On a walking robot a steel block slides along a 12 mm square bar and tips the machine as it swings round. The block is an open channel, and this part closes it under the bar.

- Block: 66 x 24 mm with 3 mm corners, weighing 0.12 kg. It has four M3 threads in its underside, at ±26 mm along and ±9 mm across from its middle.
- Block and keeper together should weigh about 0.2 kg.
- An M6 wing screw in the top of the block, 10 mm outward of its middle, holds the block in its place. Turned by hand to 1.5 N m, it presses the bar down on this part with about 1.25 kN.
- Users hang up to 0.5 kg more underneath, on two M5 screws 24 mm apart along the bar.
- That mass turns at 66 rpm on a 531 mm radius and pulls outward with 13 N.
- With the block slid fully in, fixed parts pass 10 mm below the bar. Extra mass is used only further out.
- Indoor air, handled often. One a year.

This piece is part of the working mass, so weight is welcome. In steel, 6 mm thick, it weighs 0.07 kg and brings the pair to about 0.2 kg, and its screw heads, 1.65 mm high, still clear the fixed parts by over 2 mm. Aluminium would give a third of that.

The thickness also gives the two M5 threads 6 mm of grip, so extra mass can be changed without loose nuts. A pull of 13 N is little for them. But the holes open right under the bar, so a screw may be at most 6 mm longer than the mass it holds is thick. A longer one stops on the bar and feels tight while the mass is still loose.

The wing screw's 1.25 kN is the greatest load. Even if it all bore on one spot, it would bend the keeper by about 110 MPa, under half of the steel's 235 MPa, and pull each M3 screw with at most 0.43 kN, which it bears easily.

The outline repeats the block's 66 x 24 mm with its 3 mm corners, so no edge stands out on a part that swings round. Four 3.4 mm holes let the M3 screws through from below.

It is laser-cut from S235, then drilled and tapped in a jig. Zinc plating keeps it from rusting under people's hands.

CAD program (build123d, mm):

```python
"""Keeper."""

from build123d import *

CLEAR = {2.5: 2.9, 3: 3.4, 4: 4.5, 5: 5.5}
WEIGHT = (66, 24, 18)
KEEPER_T = 6
KEEPER_SCREWS = (52, 18)
PAYLOAD_HOLES = 24  # two M5 under the keeper take further mass


def rounded_rectangle(size, radius):
    with BuildSketch(mode=Mode.PRIVATE) as outline:
        RectangleRounded(*size, radius)
    return outline.sketch


def weight_outline():
    return rounded_rectangle(WEIGHT[:2], 3)


with BuildPart() as keeper:
    extrude(weight_outline(), amount=KEEPER_T)
    with GridLocations(*KEEPER_SCREWS, 2, 2):
        Hole(CLEAR[3] / 2)
    with GridLocations(PAYLOAD_HOLES, 0, 2, 1):
        Hole(5 / 2)

result = keeper.part
```
